- Job: the pinion on a small servo's motor, stalling at 3.35 mN·m and running at up to 13,600 rpm in both directions.
- Shaft: 1.0 mm, with eight knurled ridges 1.08 mm over all. The pinion is pushed on from the shaft's free end. With the pinion's motor-side end as zero, the ridges lie from 0.3 to 1.3 mm and the shaft ends at 1.6 mm.
- Mate: an acetal wheel with 47 teeth, module 0.3, 20°, at 8.4 mm centres, from 0.3 to 1.1 mm. Its addendum is 0.6 modules.
- Room: motor and pinion enter the deck together through a 4.0 mm bore, closed at 1.9 mm.
- Supply: 200,000 a year. It must never slip on the shaft.

An 8.4 mm centre distance at module 0.3 makes 56 teeth in all, so this pinion has 9. The load is small, 3.35 / 1.35 = 2.5 N before friction in the mesh, but the grip on a 1 mm shaft decides the material. Plastic would creep over the knurl; free-cutting brass holds its press and is quick to turn and hob.

The bore is 0.99 mm, a light press on the plain shaft and a firm one over the ridges. It has a 0.1 mm lead-in at the motor side, where the shaft enters. Between bore and tooth roots 0.6 mm of brass remains.

The teeth reach 1.4 modules beyond the pitch circle and are 1.8 modules thick there, to match the wheel's short teeth and keep so small a pinion strong. That makes it 3.54 mm over the tips, which passes the 4.0 mm bore. At 1.6 mm long it covers the whole knurl and overlaps the wheel on both sides.

The model, in CadQuery:

```python
"""Motor pinion."""

from math import acos, cos, hypot, pi, radians, sin, sqrt, tan
import cadquery as cq

stages = {
    1: dict(module=0.3, pinion=9, wheel=47, angle=20, tips=(1.4, 0.6), thick=1.8, z=22.5, face=0.8),
    2: dict(module=0.3, pinion=11, wheel=49, angle=25, tips=(1.2, 0.8), thick=1.8, z=23.8, face=1.2),
    3: dict(module=0.4, pinion=9, wheel=36, angle=25, tips=(1.25, 0.7), thick=1.85, z=30.8, face=3.1),
    4: dict(module=0.65, pinion=9, wheel=25, angle=25, tips=(1.15, 0.7), thick=1.7, z=24.6, face=5.8),
}
backlash, root_clearance = 0.06, 0.2  # in millimetres, and in modules
pinion_length = 1.6
pinion_bore = 0.99
pinion_chamfer = 0.1


def half_section(points):
    """A section of (diameter, height) points, to be revolved about the upright axis."""
    return cq.Workplane("XZ").polyline([(d / 2, z) for d, z in points]).close()


def polar(radius, angle):
    return radius * cos(angle), radius * sin(angle)


def tip_d(stage, member):
    s = stages[stage]
    return s["module"] * (s[member] + 2 * s["tips"][member == "wheel"])


def teeth(stage, member):
    """Involute outline of a stage's "pinion" (a tooth on +x) or "wheel" (a gap on +x), with rounded roots."""
    s, alpha, is_pinion = stages[stage], radians(stages[stage]["angle"]), member == "pinion"
    module, count = s["module"], s[member]
    thick = s["thick"] if is_pinion else pi - s["thick"] - backlash / module
    base, tip = module * count / 2 * cos(alpha), tip_d(stage, member) / 2
    form = tip - sum(s["tips"]) * module
    root = form - root_clearance * module
    at_base = thick / count + tan(alpha) - alpha
    first, last = (sqrt(max(r / base, 1) ** 2 - 1) for r in (form, tip))
    radii = [base * hypot(1, first + (last - first) * k / 4) for k in range(5)]
    flank = [(r, at_base - tan(acos(base / r)) + acos(base / r)) for r in radii]
    if form < base:
        flank[0] = (form, at_base)
    pitch, foot, land = 2 * pi / count, flank[0][1], flank[-1][1]
    turns = [pitch * (k + (0 if is_pinion else 0.5)) for k in range(count)]
    outline = cq.Workplane("XY").moveTo(*polar(form, turns[0] - foot))
    for turn in turns:
        outline = (
            outline
            .spline([polar(r, turn - half) for r, half in flank[1:]], includeCurrent=True)
            .threePointArc(polar(tip, turn), polar(tip, turn + land))
            .spline([polar(r, turn + half) for r, half in reversed(flank[:-1])], includeCurrent=True)
            .threePointArc(polar(root, turn + pitch / 2), polar(form, turn + pitch - foot))
        )
    return outline.close()


d, c = tip_d(1, "pinion"), pinion_chamfer
blank = half_section(
    [(pinion_bore + 2 * c, 0), (d - 2 * c, 0), (d + 2 * c, 2 * c), (d + 2 * c, pinion_length), (pinion_bore, pinion_length), (pinion_bore, c)]
).revolve(360, (0, 0, 0), (0, 1, 0))
pinion = teeth(1, "pinion").extrude(pinion_length).intersect(blank)

result = pinion
```
